- The turret of a bomb disposal robot is turned by a ring gear that must slip when the arm hits something. This part is the friction face on each side of that gear.
- It must hold 400 N m and slip at about 520 N m.
- Datum: the turret's axis. The steel gear has a bore of 172 mm and runs on a hub of 171.9 mm. Above it is a bearing ring's flat underside, below it a pressure ring; both offer a flat face out to 198 mm.
- Eight sprung screws, inside the hub, press the stack together.
- Dry, inside the hull. It slips seldom, and for a fraction of a turn.
- Two in each robot, 60 a year.

The torque has to come from a narrow band, between the hub and the edge of the pressure ring. I use all of it: 172.4 mm inside, which clears the hub, and 198 mm outside. The mean radius is 92.6 mm.

Resin-bonded friction laminate has a friction of about 0.35 on steel. With two faces, 520 N m needs 520 / (2 × 0.35 × 0.0926) = 8.0 kN, or 1 kN from each screw. Spread over 7,450 mm² that is 1.1 MPa, so a slip now and then wears it very little.

The ring is a plain flat one, 2 mm thick, routed from sheet. It has no holes or tabs, since the clamping force alone holds it. Both faces are alike, so it can't go in the wrong way round, and one shape serves above and below the gear.

The model, in FreeCAD:

```python
"""Slew lining."""

import FreeCAD as App
import Part
from FreeCAD import Vector

LINING = 2
RACE_D = 200
SLEW_SEAT = 172


def disc(d, z0, z1):
    """A disc of diameter d from z0 to z1."""
    return Part.makeCylinder(d / 2, z1 - z0, Vector(0, 0, z0))


def make_slew_lining():
    return disc(RACE_D - 2, 0, LINING).cut(disc(SLEW_SEAT + 0.4, 0, LINING))


result = make_slew_lining()
Part.show(result)
```
